Two servos, back to back, lift the arm of a harvesting robot. One part must join their outputs to the arm's tube. Datum: the middle of the shoulder axis, arm upright.

- Output discs face outwards, 46 mm to each side. Each has eight M2.5 threads on a 22 mm circle and a 6 mm centring recess. Allow 0.5 mm a side for shims.
- Outside the part, each side gets a pivot with a 2 mm flange and a 6 mm pilot that reaches into the recess. The screws hold both. The bearing lugs begin 55 mm from the middle.
- The tube, 25 mm square aluminium, stands 31 mm above the axis and is joined for good. So are two 2 mm aluminium gussets that stand on the part, flat against the tube's front and back: 96 mm wide at the foot and 50 mm high.
- Torque: 10.6 N m from each servo.
- Stops: a fixed 6 mm pin on each side, 21 mm below the axis, must end the swing at 91 degrees forward and 21 back.
- Damp, outdoors; 50 a year.

The part is a U of 3 mm sheet: a web that carries the tube, and an ear over each output. Aluminium 5052 bends well and welds to the tube. It is laser cut and bent, the horn holes are drilled in a jig so that both ears line up, and it is coated after welding, with the horn and centre holes and the clamped faces round them masked: a coat in the 6 mm holes would keep the pilots out.

Inside it is 93 mm wide, which leaves 0.5 mm a side for shims. The web is 42 mm deep, with its top 31 mm above the axis and a 4 mm drain under the tube. Alone it would twist at 84 MPa under 10.6 N m a side, and beside a weld 5052 yields in shear at about 50. So the gussets are welded to web and tube, and carry the torque out to the ears: 27 mm apart, they take 390 N each a side, which bends them at under 30 MPa.

Each ear passes 10.6 N m through eight screws at 11 mm radius: 120 N each, or 16 MPa on the hole's edge. The 6 mm centre holes let the pilots through, and these, not the screws, centre the yoke.

The stops cost nothing extra. Each ear is cut with two teeth, reaching to 24 mm radius, and the pin runs between them. Their faces are set for contact at 91 and 21 degrees, on both ears at once.

The model, in CadQuery:

```python
"""Shoulder yoke."""

import math
import cadquery as cq

PLATE = 3
BEND_RADIUS = 4
PLATE_BEND = PLATE + BEND_RADIUS
CLEAR = {2: 2.4, 2.5: 2.9, 3: 3.4, 4: 4.5, 5: 5.5, 6: 6.6}  # ISO 273 medium
LARGE = dict(face=22, circle=11, screws=8)
HORN_T = 2
LARGE_HORN = LARGE["face"] + HORN_T
HORN_RECESS = 6
SHIM = 0.5  # a bent fork goes on with this much room a side; shims of 0.2 to 0.8 are picked to fill it
LARGE_FORK = LARGE_HORN + SHIM
SHOULDER_RANGE = (-91, 21)
SHOULDER_STOP_D = 6
EAR_TOOTH_R = 24
EAR_HEEL = 12
SHOULDER_HALF, SHOULDER_TOP, SHOULDER_DEEP, EAR_R = LARGE["face"] + LARGE_FORK, 31, 21, 15.5
YOKE_DRAIN = 4


def stop_face(angle, pin, side, *radii):
    """Points on the face that a round pin meets when it lies at this angle about the origin; side is 1 if the face lies anticlockwise of the pin."""
    c, s, off = math.cos(math.radians(angle)), math.sin(math.radians(angle)), side * pin / 2
    return [(r * c - off * s, r * s + off * c) for r in radii]


under, half, root = SHOULDER_TOP - PLATE, SHOULDER_HALF - BEND_RADIUS, SHOULDER_TOP - PLATE_BEND
(front_tip, front_root), (rear_tip, rear_root) = (stop_face(limit - 90, SHOULDER_STOP_D, side, EAR_TOOTH_R, EAR_R / 2) for limit, side in zip(SHOULDER_RANGE, (-1, 1)))
heel = (SHOULDER_DEEP, -EAR_HEEL)
outside = SHOULDER_HALF + PLATE
diagonal = math.sqrt(0.5)

# half of the top plate, with its bend
top = (
    cq.Workplane("YZ")
    .moveTo(0, under)
    .lineTo(half, under)
    .threePointArc((half + BEND_RADIUS * diagonal, root + BEND_RADIUS * diagonal), (SHOULDER_HALF, root))
    .lineTo(outside, root)
    .threePointArc((half + PLATE_BEND * diagonal, root + PLATE_BEND * diagonal), (half, SHOULDER_TOP))
    .lineTo(0, SHOULDER_TOP)
    .close()
    .extrude(SHOULDER_DEEP, both=True)
)

# one ear, with the teeth that meet the stop pin
ear_plane = cq.Workplane("XZ", origin=(0, outside, 0))
ear = ear_plane.polyline(
    [(SHOULDER_DEEP, root), (-SHOULDER_DEEP, root), front_tip, front_root, rear_root, rear_tip, heel]
).close().extrude(PLATE)
for (x, z), radius in ((front_tip, 1), (rear_tip, 1), (heel, 8)):
    ear = ear.edges(cq.selectors.NearestToPointSelector((x, outside - PLATE / 2, z))).fillet(radius)

horn_screws = ear_plane.polarArray(LARGE["circle"], 0, 360, LARGE["screws"]).circle(CLEAR[2.5] / 2).extrude(PLATE)
pilot_hole = ear_plane.circle(HORN_RECESS / 2).extrude(PLATE)
ear = ear.union(ear_plane.circle(EAR_R + 1).extrude(PLATE)).cut(horn_screws).cut(pilot_hole)

drain = cq.Workplane("XY", origin=(0, 0, under)).circle(YOKE_DRAIN / 2).extrude(PLATE)
yoke = top.union(ear).mirror("XZ", union=True).cut(drain)

result = yoke
```
